This post holds up the aft corner of an underwater vehicle's roof, on which floats and a tower rest. One serves each side; 24 a year.

Measure forward from the deck's aft edge, and up from its top:
- The foot is welded to a box section along the deck's side.
- The roof's underside is at 988 mm and starts at the aft edge.
- A cross member 70 mm high and 20 mm thick meets the inner face under the roof, centred 50 mm forward.
- A thruster blows past at 45°. Keep clear from 201 to 719 mm forward, between 536 and 874 mm up.
- That thruster's stand has a 12 mm top plate, whose edge lies in the plane of the inner face from 20 to 340 mm forward, 488 to 500 mm up.

Allow 7 kN vertically, anywhere on the first 320 mm of roof. Thickness across the vehicle is at most 40 mm. Seawater, welded joints.

The jet decides the outline. I keep a column 145 mm wide at the aft edge, clear of the jet by 56 mm, and let the head reach forward over it to 320 mm. The head's underside is at 965 mm at its tip and runs into the column with a 130 mm radius. A stub at 450 to 500 mm also reaches 320 mm forward, below the jet, along the edge of the thruster's stand, whose last 20 mm run on past it.

With 7 kN at the head's tip, the column bends by 7 kN × 247 mm = 1.7 kN·m. That gives about 14 MPa with the direct load. The head is slimmer: 80 mm from its tip it is 37 mm deep and sees about 60 MPa, half of the 115 MPa or so at which welded 6061 yields.

The post is routed from 40 mm 6061-T6 plate, because the same cutter makes both the outline and the pockets. A pocket 320 × 36 mm and 12 mm deep on each face leaves a 16 mm web and saves 0.7 kg.

The model, in CadQuery:

```python
"""Rear post, drawn from the side: x runs aft, with the deck's aft edge at 2220, and y runs up, with the deck's top at 280. The thickness is along z."""

import cadquery as cq

PLATE = 12
DECK_Z = 280
FLOAT_Z = 1280
ROOF_Z = FLOAT_Z - PLATE
POST_T, POST_SLOT_DEPTH = 40, 12
REAR_POST = [(2075, DECK_Z), (2220, DECK_Z), (2220, ROOF_Z), (1900, ROOF_Z), (1900, 1245), (2075, 1215, 130), (2075, 810, 110), (1900, 780), (1900, 730), (2075, 730, 25)]
REAR_SLOTS = [(2155, 530, 320, 36)]


def outline(points, thickness):
    """A plate with a closed outline through (x, y) or (x, y, corner radius)."""
    plate = cq.Workplane("XY").polyline([p[:2] for p in points]).close().extrude(thickness)
    for p in points:
        if len(p) > 2 and p[2]:
            corner = cq.selectors.NearestToPointSelector((p[0], p[1], thickness / 2))
            plate = plate.edges("|Z").edges(corner).fillet(p[2])
    return plate


def post(shape, slots):
    body = outline(shape, POST_T)
    for z in (0, POST_T - POST_SLOT_DEPTH):
        for y, height, length, width in slots:
            slot = cq.Workplane("XY", origin=(y, height, z)).slot2D(length, width, 90).extrude(POST_SLOT_DEPTH)
            body = body.cut(slot)
    return body


result = post(REAR_POST, REAR_SLOTS)
```
